The base holds a six-axis robot arm on its pedestal and lets in the arm's cables. Measured from the swing axis (x forward) and the underside, eight M20 screws at (±265, ±205) and (±175, ±245) and two 20 mm dowels at (0, ±250) hold it; the arm's reducer stands on it at height 140, with a 320 mm pilot and twelve M16 threads on a 250 mm circle, and a 100 mm cable tube is pressed in on the axis. Cables enter through an upright 312 by 194 mm plate at x −400, centred 102 mm up, and a stop lever, 25 mm thick and 154 mm long from its pin, swings 25° each way on a 24 mm pin at (−376, 0), its underside at 206. Eight M6 screws, at (±146, ±45) and (±70, ±88) across and up from its centre, hold the cable plate on a rubber gasket, 1.2 mm thick and squeezed to 1 mm. Two more, at (−165, 44) and (−165, 64), hold a cable bracket under the reducer's floor, and one inside the cable entry takes the earth lead. The reducer is greased through the base, into its 144 mm bore beside the tube. A fixture for zeroing the arm has 12 mm pins at (278, ±110) and M12 screws at (278, ±146). The base sees about 12 kN m of tilting, 11 kN m of peak swing torque and sanding dust; 150 are needed a year.

The part is a stiff hollow bell with a cable box behind it, which suits a ductile iron sand casting with one core. The foot is 610 by 560 mm, wide enough for the given screws, and 36 mm thick, 32 mm under their heads. The bell's wall is about 28 mm. Under the reducer 30 mm of iron remains after milling, and a recess 6 mm deep centres the carrier. Tilting puts 4 × 12 / (12 × 0.25) = 16 kN on the worst M16 screw, which goes in from below.

The box opens to the rear for the cable plate and joins the bell by a duct. Its roof carries the lever's pin and two cast lugs; the lever's room is milled between them, so its 25° each way is a machined size. The foot, the top, the screw seats under it and the cable plate's face carry 4 mm of stock. As cast, the cable plate's face might be half a millimetre or more out of flat, where the gasket gives only 0.2 mm, and dust would get in; so it is milled to x −400, flat within 0.1 mm. Two milled pads on the front of the foot, each with a pin hole and a thread, take a fixture for zeroing the arm.

The part in build123d (millimetres):

```python
"""Base."""

import math
from types import SimpleNamespace as Sizes
from build123d import *

FEATURES = []
WAYS = {sign + axis: Vector(*(float(sign + "1") * (axis == other) for other in "XYZ")) for axis in "XYZ" for sign in "+-"}
PITCH = {3: 0.5, 4: 0.7, 5: 0.8, 6: 1, 8: 1.25, 10: 1.5, 12: 1.75, 16: 2, 20: 2.5}
CLEARANCE = {3: 3.4, 4: 4.5, 5: 5.5, 6: 6.6, 8: 9, 10: 11, 12: 13.5, 16: 17.5, 20: 22}
COUNTERBORE = {3: 6.5, 4: 8, 5: 10, 6: 11, 8: 15, 10: 18, 12: 20, 16: 26, 20: 36}
DRAFT = math.tan(math.radians(1.5))
POINT = math.tan(math.radians(20))  # of a 140 degree drill
STOCK = 4  # on cast faces that are machined
PILOT, SPIGOT_PLAY = 0.04, 0.1  # play of a pilot, and of a spigot in a milled bore, off the shaft
SLOT_ROOM = 0.1  # of a dowel's diameter, at each end of its slot
CLAMP_D = 8  # holes by which a casting is screwed to its fixtures
MIDDLE = [(0, 0)]


def note(kind, **sizes):
    FEATURES.append(Sizes(kind=kind, **sizes))


def spot(side, level, u=0, v=0):
    return Vector({"X": (level, u, v), "Y": (u, level, v), "Z": (u, v, level)}[side[1]])


def facing(side, level, u=0, v=0, turn=0):
    """The place on a face, with z out of it."""
    return Plane(spot(side, level, u, v), x_dir=WAYS["+Y" if side[1] == "X" else "+X"], z_dir=WAYS[side]).location * Rot(0, 0, turn)


def pattern(link, side, level, points):
    return [link * facing(side, level, u, v) for u, v in points]


def polar(radius, angle, middle=(0, 0)):
    return middle[0] + radius * math.cos(math.radians(angle)), middle[1] + radius * math.sin(math.radians(angle))


def circle(d, count, middle=(0, 0), start=0.5):
    return [polar(d / 2, (k + start) * 360 / count, middle) for k in range(count)]


def corners(u, v, middle=(0, 0)):
    return [(middle[0] + a * u, middle[1] + b * v) for a, b in ((1, -1), (1, 1), (-1, 1), (-1, -1))]


def oblong(u0, u1, v0, v1, r):
    return [(u1 - r, v0 + r, r), (u1 - r, v1 - r, r), (u0 + r, v1 - r, r), (u0 + r, v0 + r, r)]


def grown(outline, by):
    return [(u, v, r + by) for u, v, r in outline]


def belt(outline):
    """For each circle, the angles about its centre at which the belt runs on and off."""
    leaves = [math.degrees(math.atan2(b[1] - a[1], b[0] - a[0]) - math.acos((a[2] - b[2]) / math.dist(a[:2], b[:2]))) for a, b in zip(outline, outline[1:] + outline[:1])]
    return [(on, on + (off - on) % math.copysign(360, r)) for (_, _, r), on, off in zip(outline, leaves[-1:] + leaves, leaves)]


def wire(side, level, outline):
    if len(outline) == 1:
        return Wire.make_circle(outline[0][2], Plane(facing("+" + side[1], level, *outline[0][:2])))
    arcs = [[spot(side, level, *polar(r, angle, (u, v))) for angle in (on, (on + off) / 2, off)] for (u, v, r), (on, off) in zip(outline, belt(outline))]
    edges = []
    for arc, following in zip(arcs, arcs[1:] + arcs[:1]):
        if (arc[0] - arc[1]).length > 1e-4:
            edges.append(Edge.make_three_point_arc(*arc))
        edges.append(Edge.make_line(arc[2], following[0]))
    return Wire(edges)


def prism(side, level, outline, high):
    return Solid.extrude(Face(wire(side, level, outline)), WAYS[side] * high)


def drafted(side, parting, outline, to, edge=0):
    """A pad from the parting to a level, with draft and a rounded edge."""
    pad = Solid.make_loft([wire(side, parting, outline), wire(side, to, grown(outline, -DRAFT * abs(to - parting)))], ruled=True)
    return pad.fillet(edge, pad.edges().group_by(Axis((0, 0, 0), spot(side, to - parting)))[-1]) if edge else pad


def spun(side, profile, at=(0, 0)):
    """A solid of revolution through (radius, level); a third number rounds that corner."""
    points = [spot(side, p[1], at[0] + p[0], at[1]) for p in profile]
    face = Face(Wire.make_polygon(points))
    for p, point in zip(profile, points):
        if p[2:]:
            face = face.fillet_2d(p[2], [face.vertices().sort_by_distance(point)[0]])
    return Solid.revolve(face, 360, Axis(spot(side, 0, *at), WAYS["+" + side[1]]))


def block(x0, x1, y0, y1, z0, z1):
    return Solid.make_box(x1 - x0, y1 - y0, z1 - z0, Plane((x0, y0, z0)))


def rod(d, z0, z1, bore=0, at=(0, 0)):
    return spun("+Z", [(bore / 2, z0), (d / 2, z0), (d / 2, z1), (bore / 2, z1)], at)


def cast(outside, rooms=()):
    """outside: the pattern with its core prints; rooms: what the cores take out of it."""
    add(outside)
    for room in rooms:
        add(room, mode=Mode.SUBTRACT)
    note("cast", outside=outside, rooms=rooms)


def sunken(side, level, profile, points):
    """Takes out a round tool's shape, (radius, depth) from the mouth down, at each point."""
    tool = spun("+Z", [(0, -profile[0][1]), *((r, -depth) for r, depth in profile), *[(0, -profile[-1][1])] * bool(profile[-1][0])])
    add([place * tool for place in pattern(Pos(), side, level, points)], mode=Mode.SUBTRACT)


def faced(what, side, level, d=None, at=(0, 0), keep=0):
    """A machined face: the whole level, or a circle of it, round an island if one is kept."""
    add(facing(side, level, *at) * rod(d or 4000, 0, 60, keep), mode=Mode.SUBTRACT)
    note("face", what=what, side=side, level=level, d=d, at=at, keep=keep)


def bored(what, side, level, d, depth, points=MIDDLE, lead=1):
    sunken(side, level, [(d / 2 + lead, 0), (d / 2, lead), (d / 2, depth)] if lead else [(d / 2, 0), (d / 2, depth)], points)
    note("bore", what=what, side=side, level=level, d=d, depth=depth, points=points, lead=lead)


def drilled(what, side, level, d, depth, points, ream=False):
    sunken(side, level, [(d / 2, 0), (d / 2, depth), (0, depth + POINT * d / 2)], points)
    note("drill", what=what, side=side, level=level, d=d, depth=depth, points=points, ream=ream)


def spot_faced(what, side, level, m, points, deep=STOCK):
    """Flat seats for screw heads at this level, so deep in a cast face."""
    top = level + deep * WAYS[side].dot(Vector(1, 1, 1))
    sunken(side, top, [(COUNTERBORE[m] / 2, 0), (COUNTERBORE[m] / 2, deep)], points)
    note("seat", what=what, side=side, level=top, d=COUNTERBORE[m], depth=deep, points=points)


def tapped(what, side, level, m, depth, points, pitch=None, drill=0):
    pitch = pitch or PITCH[m]
    core, drill = round(m - pitch + 0.01, 1), drill or depth + 2 * pitch
    sunken(side, level, [(m / 2, 0), (m / 2, depth), (core / 2, depth), (core / 2, drill), *[(0, drill + POINT * core / 2)] * (core <= 25)], points)
    note("tap", what=what, side=side, level=level, m=m, pitch=pitch, d=core, thread=depth, depth=drill, points=points)


def marked(side, level, at):
    """One of the two zero marks of an axis; they stand in line when it is at zero."""
    drilled("zero mark", side, level, 3, 2, [at])


def lifting(side, level, m, depth, points):
    tapped("eyebolts", side, level, m, depth, points)


def pocketed(what, side, level, outline, depth):
    add(prism(side, level, outline, -depth), mode=Mode.SUBTRACT)
    note("pocket", what=what, side=side, level=level, outline=outline, depth=depth)


def dowelled(side, level, d, depth, pair):
    """One dowel stands in a reamed hole, the other in a slot that points at it and takes up the scatter of their pitch"""
    (u0, v0), (u, v) = pair
    room = SLOT_ROOM * d / math.dist(*pair)
    drilled("dowel", side, level, d, depth, pair[:1], ream=True)
    pocketed("slot of the other dowel", side, level, [(u + way * room * (u - u0), v + way * room * (v - v0), d / 2) for way in (-1, 1)], depth)


NIPPLE, BASE_NIPPLE = Sizes(m=10, pitch=1, flats=11), Sizes(m=14, pitch=1.5, flats=17)


def grease_inlet(side, level, at, wall, size=NIPPLE):
    tapped("grease nipple", side, level, size.m, 8, [at], size.pitch, wall)


def reducer(d, pilot, long, seat, heads, case_screws, carrier, carrier_screws, sun, ratio, face_seal, bore=0, through=False, foot=None):
    """Screws are (thread, count, circle); sun is the input gear's diameter; face_seal the O-ring in the carrier's face; through: the carrier's screws pass right through it, and its input shaft runs in it on two ball bearings; foot: the ball bearing in a hollow carrier on which the input gear stands."""
    if through:
        carrier_holes = [polar(carrier_screws[2] / 2, column + way * 15) for column in (60, 180, 300) for way in (-1, 1)]
    else:
        carrier_holes = circle(carrier_screws[2], carrier_screws[1])
    return Sizes(d=d, pilot=pilot, long=long, seat=seat, heads=heads, case_m=case_screws[0], case_holes=circle(case_screws[2], case_screws[1]), carrier=carrier, carrier_m=carrier_screws[0],
                 carrier_holes=carrier_holes, sun=sun, ratio=ratio, bore=bore, through=through, foot=foot, crank=(carrier + sun) / 4, race=round(0.035 * pilot), seal=(pilot, 3 if pilot > 200 else 1.5),
                 face_seal=face_seal, play=SPIGOT_PLAY if pilot > 200 else PILOT)


J1_REDUCER = reducer(440, 380, 125, 95, 65, (12, 12, 412), 320, (16, 12, 250), 160, 61, (190, 3), bore=112, foot=6824)
FOOT_HOLES, FOOT_DOWELS, FOOT_DOWEL = corners(265, 205) + corners(175, 245), [(0, -250), (0, 250)], 20
FOOT_X, FOOT_Y, FOOT_T = 305, 280, 32
CEILING, J1_FACE, RECESS = 110, 140, 6  # the carrier stands in a recess on the base's top
BOX_REAR, BOX_FRONT, BOX_HALF, BOX_H, BOX_WALL, BOX_ROOF = -400, -232, 162, 204, 14, 26
PANEL_SCREWS = corners(146, 45) + corners(70, 88)
PANEL_OPENING = oblong(-130, 130, -74, 74, 20)
CABLE_TUBE_D = 100
BRACKET_HOLES = (24, 44)
BASE_CLAMPS = corners(220, 200) + corners(115, 255)
BASE_TIE = (-165, 20)  # the bracket's corner under the ceiling
BOX_INSIDE = BOX_FRONT - 20
EARTH_AT = (-100, 150)
J1_INLET, J1_INLET_Z, J1_WAY_R = 235, 125, 68  # the grease comes up into the reducer beside the cable tube
DOG_AT, DOG_Z, DOG_T, DOG_HUB, DOG_TIP, DOG_LONG, DOG_SWING = (-376, 0), 206, 25, 24, 5, 149, 25
DOG_PIN, DOG_PIN_DEEP, DOG_LUG = 24, 20, [(-313, 60), (-330, 85)]
FIXTURE_X, FIXTURE_PIN, FIXTURE_SCREW = 278, 110, 146

top = J1_FACE + RECESS + STOCK
with BuildPart() as base:
    foot = drafted("+Z", -STOCK, oblong(-FOOT_X, FOOT_X, -FOOT_Y, FOOT_Y, 50), FOOT_T + STOCK, 6)
    cone = spun("+Z", [(0, -50), (205, -50), (218, -STOCK), (244, -STOCK), (226, top, 14), (46, top), (42, top + 40), (0, top + 40)])
    box = drafted("+Z", -STOCK, oblong(BOX_REAR - 60, BOX_FRONT, -BOX_HALF - 3, BOX_HALF + 3, 20), BOX_H, 8)
    duct = drafted("+Z", -STOCK, oblong(BOX_FRONT - 30, -170, -125, 125, 15), top - 14, 8)
    room = spun("+Z", [(0, -60), (300, -60), (300, -STOCK), (216, -STOCK), (202, CEILING - STOCK, 8), (46, CEILING - STOCK), (46, top), (60, top), (60, top + 50), (0, top + 50)])
    inside = prism("+X", BOX_REAR + 22, oblong(BOX_WALL - BOX_HALF, BOX_HALF - BOX_WALL, BOX_WALL, BOX_H - BOX_ROOF, 15), BOX_INSIDE - BOX_REAR - 22)
    mouth = prism("+X", BOX_REAR - STOCK - 1, [(u, v + BOX_H / 2, r) for u, v, r in PANEL_OPENING], 30 + STOCK) + block(BOX_REAR - 70, BOX_REAR - STOCK, -200, 200, -10, 220)
    pads = [drafted("+Z", -STOCK, oblong(220, J1_INLET + 3.2, -20, 20, 8), top - 3, 3), drafted("+Z", BOX_H - 6, [(*DOG_AT, DOG_HUB - 3)], DOG_Z + 3)]
    lugs = [drafted("+Z", BOX_H - 6, [(x, way * y, 20) for x, y in DOG_LUG], DOG_Z + DOG_T, 3) for way in (-1, 1)]
    cast(foot + cone + box + duct + pads + lugs, [room + inside + mouth + prism("+X", BOX_FRONT - 30, oblong(-105, 105, BOX_WALL + 2, CEILING - 12, 15), 120)])
    faced("foot", "-Z", 0)
    faced("seats of the carrier screws", "-Z", CEILING, 386)
    drilled("carrier screws", "-Z", CEILING, CLEARANCE[J1_REDUCER.carrier_m], top - CEILING, J1_REDUCER.carrier_holes)
    tapped("cable bracket", "-Z", CEILING, 6, 12, [(BASE_TIE[0], BASE_TIE[1] + k) for k in BRACKET_HOLES])
    faced("top", "+Z", J1_FACE + RECESS, 456)
    bored("recess for the carrier", "+Z", J1_FACE + RECESS, J1_REDUCER.carrier, RECESS)
    bored("seat of the cable tube", "+Z", J1_FACE, CABLE_TUBE_D, J1_FACE - CEILING + 1)
    drilled("foot screws", "-Z", 0, CLEARANCE[20], FOOT_T + STOCK + 1, FOOT_HOLES)
    spot_faced("foot screws", "+Z", FOOT_T, 20, FOOT_HOLES)
    drilled("clamping", "+Z", FOOT_T + STOCK, CLAMP_D, FOOT_T + 2 * STOCK + 1, BASE_CLAMPS)
    dowelled("-Z", 0, FOOT_DOWEL, 24, FOOT_DOWELS)
    reach = DOG_LONG * (DOG_HUB - 9.5) / (DOG_HUB - DOG_TIP)
    pocketed("room for the dog", "+Z", DOG_Z + DOG_T, [(*DOG_AT, DOG_HUB), *((*polar(reach, way * DOG_SWING, DOG_AT), 9.5) for way in (-1, 1))], DOG_T)
    bored("dog's pin", "+Z", DOG_Z, DOG_PIN, DOG_PIN_DEEP + 1, [DOG_AT])
    for way in (-1, 1):
        pocketed("pad of the fixture", "+Z", FOOT_T + STOCK, oblong(FIXTURE_X - 22, FOOT_X + 10, *sorted((way * (FIXTURE_PIN - 18), way * (FIXTURE_SCREW + 18))), 9.5), STOCK)
    drilled("fixture's pins", "+Z", FOOT_T, 12, 20, corners(0, FIXTURE_PIN, (FIXTURE_X, 0))[:2], ream=True)
    tapped("fixture", "+Z", FOOT_T, 12, 20, corners(0, FIXTURE_SCREW, (FIXTURE_X, 0))[:2])
    drilled("grease way", "+Z", J1_FACE, 14, J1_FACE - J1_INLET_Z + 7, [(J1_WAY_R, 0)])
    grease_inlet("+X", J1_INLET, (0, J1_INLET_Z), J1_INLET - J1_WAY_R - 1, BASE_NIPPLE)
    lifting("+Z", FOOT_T + STOCK, 20, FOOT_T + STOCK + 5, BASE_CLAMPS[:4])
    marked("+X", J1_INLET - 0.5, (0, J1_FACE))
    faced("seat of the connector panel", "-X", BOX_REAR)  # flat within 0.1, as the gasket gives only 0.2
    tapped("connector panel", "-X", BOX_REAR, 6, 12, [(u, v + BOX_H / 2) for u, v in PANEL_SCREWS])
    tapped("earth screw", "-X", BOX_INSIDE, 6, 11, [EARTH_AT])

result = base.part
```
